Bearing for the base hinge of a robot thumb, two per hand, 3,000 a year.

The thumb's root is 16.6 mm wide and sits between two aluminium cheeks whose inner faces are 17.3 mm apart. Each cheek is 2.35 mm thick and has a 4.5 mm reamed bore. A hardened steel pivot, 3 mm across, is fixed in the thumb and turns in the bore through 59 degrees, back and forth, with grease. The drive's links pull the thumb against its pivots with 207 N, and a pinch adds 15 N; the two sides share this. The thumb must also be kept central between the cheeks, with little side play and without aluminium rubbing on aluminium. The part goes in from between the cheeks, before the thumb, and must not stand out of a cheek's outer face.

A slow, greased swing under steady load suits a plain bush, and there is no room for a ball bearing between a 3 mm pivot and a 4.5 mm bore: the smallest for that pivot is 6 mm across. I turn it from phosphor bronze.

Each side takes about (207 + 15) / 2 = 111 N. The bore bears over 2.1 mm, flange included, so the pressure is 111 / (3 × 2.1) = 18 MPa, which is moderate for bronze at this speed.

The flange does the centring. Each side has a gap of 0.35 mm; a flange 0.3 mm thick leaves 0.05 mm of play and keeps the thumb's aluminium off the cheek. It is 5.8 mm across, so it also stops the bush as it is pressed in.

The body is 4.52 mm across for a light press fit and 1.8 mm long, short of the cheek's outer face. Its leading edge is tapered to start straight. The bore is turned to 3.03 mm; the press fit closes it by about 0.01 mm, which leaves the pivot about 0.02 mm to turn in.

The model, in FreeCAD:

```python
"""Hinge bush."""

import FreeCAD as App
import Part
from FreeCAD import Vector

PIN_PLAY = 0.03
SHAFT_D = 3
HINGE_BUSH, HINGE_FLANGE = (4.5, 1.8), (5.8, 0.3)
PRESS = 0.02
SHAFT_BORE = SHAFT_D + PIN_PLAY
LEAD_IN = 0.3  # length of the taper at the leading end


def turn(profile):
    """The solid that (radius, z) points give about Z."""
    points = [Vector(r, 0, z) for r, z in profile]
    face = Part.Face(Part.makePolygon(points + points[:1]))
    return face.revolve(Vector(0, 0, 0), Vector(0, 0, 1), 360)


def flanged(d, length, flange, bore):
    """The profile of a bush that is pressed in up to its flange, which lies under z = 0."""
    r, rim = (d + PRESS) / 2, flange[0] / 2
    return [(bore / 2, -flange[1]), (rim, -flange[1]), (rim, 0), (r, 0), (r, length - LEAD_IN), (r - 0.15, length), (bore / 2, length)]


HINGE_BUSH_PROFILE = flanged(*HINGE_BUSH, HINGE_FLANGE, SHAFT_BORE)

result = turn(HINGE_BUSH_PROFILE)
Part.show(result)
```
